This post carries the side rail of an outdoor lounge rocker on its floor runner, near the sitter's hips. Take the rail's axis as datum, in side view. The runner's axis passes 399 mm below and 71 mm towards the head end, where it falls 2.3° towards the head. Rail and runner are both 31.75 mm round tube. Where the post meets it, the rail is in a bend of 100 mm centre-line radius, hollow side up.

An M8 bolt comes down through the rail into the post's top, square to the rail, so the top must lean 4°, its lower end towards the head. A threaded plug will be made to suit. A strap loop for a 31.75 mm round post covers it from 68 to 120 mm below datum. The loop's M10 bolt runs across the chair at 94 mm, into a 13.85 mm threaded bush.

Loads: 590 N down, and 1,900 N inward at the rail, with no yield at 1.5 times. We need 20,000 a year.

A straight post at 4° would reach the runner only 28 mm headward of the rail, not 71. So the tube has one 9° bend of 100 mm radius. It starts 125 mm below the rail's axis, just under the loop, which therefore sits on straight tube.

The loop sets the diameter. With a 1.7 mm wall in S355 steel, the inward pull gives 1,900 × 94 / 1,145 mm³ = 156 MPa on the full ring at the cross bolt, or 234 at 1.5 times. But the two Ø14 holes for the bush cut the ring just there, where the stress peaks. The figure holds only with the bush welded into both walls, and needs a load test.

The top is coped to 31.75 mm, with ears that stop 8 mm short of the rail's axis and hold it sideways. The cope is straight, but the rail curves up out of it, by 115.9 − √(115.9² − 15.9²) = 1.1 mm at the post's front and rear. So the rail bears on the ears alone, and the load test must also show that the tightened bolt doesn't dent it there. The foot is coped to the runner with a 0.3 mm gap for the weld. The tube is CNC-bent, drilled and coped in a jig, welded and powder coated.

The part in FreeCAD (millimetres):

```python
"""Middle post. Its origin lies on its own axis, 8 mm below the rail's axis; x runs down the post, z towards the head."""

from math import asin, copysign, degrees, sqrt
import FreeCAD as App
import Part
from FreeCAD import Vector

BIG, BIG_WALL = 31.75, 1.7  # runners, posts and rails
RAKE = 11
BEND_R = 100
ARC_R, ROCK = 720, 31
FRONT_POST, FRONT_R, RUNNER_FLAT = 254, 125, 424
EAR, FOOT_EAR, WELD_GAP = 8, 4, 0.3  # a coped end stops this far short of the axis that it meets; the gap under a post's foot
RUNNER = [FRONT_POST - EAR, (90 - RAKE - ROCK, FRONT_R), RUNNER_FLAT]
KNEE = 54
RAIL = [410, (-KNEE, BEND_R), 382]
FRONT_BOLT, HIP_BOLT = 105, 47  # along the calf, degrees round the hip bend
MIDDLE_TOP, MIDDLE_BEND = 125, 9
CROSS_DROP = 94  # cross tube below the rail
STRIP_T = 4
BUSH_D = 14


def pos(x, y, z):
    return App.Placement(Vector(x, y, z), App.Rotation())


def turn(angle):
    """Turns +x upward in the side view."""
    return App.Placement(Vector(0, 0, 0), App.Rotation(Vector(0, 1, 0), -angle))


def stations(course):
    """The places between the steps of a course that starts along +x and bends in XZ."""
    places = [pos(0, 0, 0)]
    for step in course:
        if isinstance(step, tuple):
            radius = copysign(step[1], step[0])
            move = pos(0, 0, radius) * turn(step[0]) * pos(0, 0, -radius)
        else:
            move = pos(step, 0, 0)
        places.append(places[-1] * move)
    return places


def to_arc(place):
    """How far a post runs from that place to the runner's axis, and the runner's place there."""
    way = place.Rotation.multVec(Vector(1, 0, 0))
    out = place.Base - ARC_CENTRE.Base
    length = -out.dot(way) + sqrt(out.dot(way) ** 2 - out.dot(out) + ARC_R**2)
    return length, on_arc(degrees(asin((out + way * length).x / ARC_R)))


def on_arc(angle):
    return ARC_CENTRE * turn(angle) * pos(0, 0, -ARC_R)


ACROSS = App.Placement(Vector(0, 0, 0), App.Rotation(Vector(1, 0, 0), 90))
ALONG = App.Placement(Vector(0, 0, 0), App.Rotation(Vector(0, 1, 0), 90))
ARC_CENTRE = pos(0, 0, ARC_R + BIG / 2 + STRIP_T)
RUNNER_AT = on_arc(-ROCK) * stations(RUNNER)[-1].inverse()
RAIL_AT = RUNNER_AT * pos(-EAR, 0, 0) * turn(90) * pos(-FRONT_BOLT, 0, 0)
BOLT_SPOT = stations(RAIL + [(HIP_BOLT, BEND_R)])[-1]
POST = RAIL_AT * BOLT_SPOT * turn(-90)  # on the rail's axis, x down the post
MIDDLE_AT = POST * pos(EAR, 0, 0)
MIDDLE_HEAD = [MIDDLE_TOP - EAR, (MIDDLE_BEND, BEND_R)]
MIDDLE_RUN, MIDDLE_FOOT = to_arc(MIDDLE_AT * stations(MIDDLE_HEAD)[-1])
MIDDLE_POST = MIDDLE_HEAD + [round(MIDDLE_RUN - FOOT_EAR)]

# Diameter and place of the saddle for the rail, of the seat for the bush and of the foot's cope
MIDDLE_HOLES = [
    (BIG, pos(-EAR, 0, 0)),
    (BUSH_D, pos(CROSS_DROP - EAR, 0, 0) * ACROSS),
    (BIG, MIDDLE_AT.inverse() * MIDDLE_FOOT * pos(0, 0, WELD_GAP) * ALONG),
]

bend_start, bend_end, foot = [place.Base for place in stations(MIDDLE_POST)[1:]]
bend_middle = stations([MIDDLE_TOP - EAR, (MIDDLE_BEND / 2, BEND_R)])[-1].Base
path = Part.Wire([
    Part.LineSegment(Vector(0, 0, 0), bend_start).toShape(),
    Part.Arc(bend_start, bend_middle, bend_end).toShape(),
    Part.LineSegment(bend_end, foot).toShape(),
])


def rod(radius):
    """A solid round bar along the path."""
    profile = Part.Wire([Part.makeCircle(radius, Vector(0, 0, 0), Vector(1, 0, 0))])
    return path.makePipeShell([profile], True, False)


result = rod(BIG / 2).cut(rod(BIG / 2 - BIG_WALL))
for size, place in MIDDLE_HOLES:
    hole = Part.makeCylinder(size / 2, 2 * BIG)
    hole.Placement = place * pos(0, 0, -BIG)
    result = result.cut(hole)
result = result.removeSplitter()
Part.show(result)
```
